Inside each joint drive of a robot's camera mast, a greased strain-wave gear lies next to a motor with an open brake and encoder; a partition must keep the grease on its own side. Take the outer face of the gear's fixed ring as datum. The ring sits in a 60 mm housing bore and is held by six M3 screws on a 54 mm circle. The gear's turning cup, 43.6 mm across, ends level with the datum. A 16 mm shaft passes through the middle at up to 670 rpm, and its shaft seal measures 16 × 22 × 3 mm. The motor's fixed windings begin 5 mm beyond the datum. There is no load but the screws' clamping. Three drives on each robot make 150 a year.

Only 5 mm lie between gear and windings, and the seal alone takes 3 of them. So the partition is a thin disc with a small boss, 4 mm high in all, which leaves 1 mm to the windings.

It is turned from 6061 bar, so that the seal's seat and the rim run true to each other. The rim is 2 mm thick and fits the 60 mm bore with 0.04 mm of play. It lies under the gear's own six screws and needs no fastening of its own. Grease would creep through that play and through a dry joint, so the disc goes in with a thin coat of liquid gasket on its rim and on the face that meets the ring, round the screw holes too.

On the gear's side a recess 46 mm across and 0.4 mm deep keeps the disc clear of the turning cup. The 29 mm boss holds the seal in a 22 mm seat, with a thin lip behind it as a stop. The hole in that lip is 18 mm, so it clears the shaft by 1 mm all round. The part stays bare, as it is closed in.

CAD program (OpenSCAD, mm):

```openscad
/*
Gear wall. Lies on the circular spline under its screws, and with its shaft seal keeps the grease in the gear.
The outer face of that spline, the gear's fixed ring, is at Z = 24; Z points toward the motor.
*/

$fn = 180;

CLEAR_M3 = 3.4;  // ISO 273 medium
LEAD = 0.3;
JOINT_BORE = 60;
SPLINE_Z = 19;
SPLINE_T = 5;
SPLINE_PCD = 54;
WALL_RIM = 2;
WALL_TOP = 28;
SEAL_D = 22;
SEAL_BORE = 16;
eps = 0.01;

low = SPLINE_Z + SPLINE_T;
rim_r = (JOINT_BORE - 0.04) / 2;
rim_top = low + WALL_RIM;
hub_r = (SEAL_D + 7) / 2;
seal_r = SEAL_D / 2;
seal_seat = WALL_TOP - 3;
lip_r = (SEAL_BORE + 2) / 2;
recess_r = 46 / 2;
recess_top = low + 0.4;

module ring(d, count) {
    for (k = [0 : count - 1])
        rotate([0, 0, 360 * k / count])
            translate([d / 2, 0, 0])
                children();
}

/* Half section of the turned piece, the edges chamfered. */
module section() {
    polygon([
        // rim
        [rim_r - LEAD, low],
        [rim_r, low + LEAD],
        [rim_r, rim_top - LEAD],
        [rim_r - LEAD, rim_top],
        // hub
        [hub_r, rim_top],
        [hub_r, WALL_TOP - LEAD],
        [hub_r - LEAD, WALL_TOP],
        // seal seat
        [seal_r + LEAD, WALL_TOP],
        [seal_r, WALL_TOP - LEAD],
        [seal_r, seal_seat],
        // lip under the seal
        [lip_r, seal_seat],
        [lip_r, recess_top],
        // recess over the gear
        [recess_r, recess_top],
        [recess_r, low]
    ]);
}

module wall() {
    difference() {
        rotate_extrude() section();
        translate([0, 0, low - eps])
            ring(SPLINE_PCD, 6)
                cylinder(d = CLEAR_M3, h = WALL_RIM + 2 * eps);
    }
}

wall();
```
